Two fire hoses feed a tracked robot through its rear wall. Each inlet pipe passes the wall loosely, and its inner end is welded to pipework that must not be bent by the hose. This part ties pipe and wall together. We need 200 a year.

Measured from the wall's outer face and the wall hole's centre:

- Wall: 3 mm steel, 96 mm hole, six M6 threads on a 116 mm circle.
- Pipe: 88.9 mm outside, smooth, ending 15 mm out. Welding may leave it up to 2 mm off centre.
- From 18 mm out, a hose coupling 96 mm across turns by hand. The next inlet's centre is 160 mm away.
- Between the two inlets sits a battery gauge, 58 mm across and 5 mm proud of the wall. Its centre is 80 mm to the side and 56 mm up.
- Side pull: up to 1.9 kN, when a hose snags.
- Hose-down water must not enter the hull round the pipe. The pipe must be free to slide lengthwise at assembly.

The pipe's place isn't known until the pipework is in, so the collar fits the pipe closely and the wall loosely. Its bore is 89.1 mm. Its six holes are 10 mm for M6 screws, which lets it settle up to 2 mm any way before they are tightened. Thick washers bridge the holes.

Friction then holds it: six screws at about 6 kN and a friction of 0.14 grip with 5 kN, against 1.9 kN of pull.

A 4.8 mm groove halfway through the bore takes an O-ring of 3.5 mm cord. It has 3 mm of depth, so it is squeezed 14%, and the pipe can still slide. Liquid gasket seals the back.

I turn the collar from 6061 hollow bar, drill and anodise it. It is 132 mm across and 11 thick. That leaves 3 mm outside the holes and 5.5 between holes and groove, and keeps it behind the pipe's end.

The battery gauge limits its outside. Their centres are 97.65 mm apart and their radii add up to 95, which leaves 2.65 mm. The collar may have to settle by 2, so at least 0.6 remains. At 134 mm across it would have only 1.65, and could foul the gauge.

CAD program (CadQuery, mm):

```python
"""Inlet collar."""

import cadquery as cq

PIPE_D = 88.9
INLET_COLLAR_D, INLET_COLLAR_T, INLET_COLLAR_PCD, INLET_COLLAR_HOLE = 132, 11, 116, 10  # its wide holes let it settle round the pipe, up to 2 off centre, and it still clears the battery gauge
GROOVE_W = 4.8
GROOVE_DEEP = 3

bore, floor, t = PIPE_D + 0.2, PIPE_D + 2 * GROOVE_DEEP, INLET_COLLAR_T
groove = cq.Workplane("XY", origin=(0, 0, (t - GROOVE_W) / 2)).circle(floor / 2).extrude(GROOVE_W)

# seals on the pipe, and leads the hose's side pull into the plane of the wall: its six screws grip with 5 kN
collar = (
    cq.Workplane("XY")
    .circle(INLET_COLLAR_D / 2)
    .circle(bore / 2)
    .extrude(t)
    .faces("<Z or >Z")
    .edges(cq.selectors.RadiusNthSelector(-1))
    .chamfer(0.5)
    .faces("<Z")
    .edges(cq.selectors.RadiusNthSelector(0))
    .chamfer(0.8)
    .faces(">Z")
    .edges(cq.selectors.RadiusNthSelector(0))
    .chamfer(0.3)
    .cut(groove)
    .faces(">Z")
    .workplane(origin=(0, 0, t))
    .polarArray(INLET_COLLAR_PCD / 2, 0, 360, 6)
    .hole(INLET_COLLAR_HOLE)
)

result = collar
```
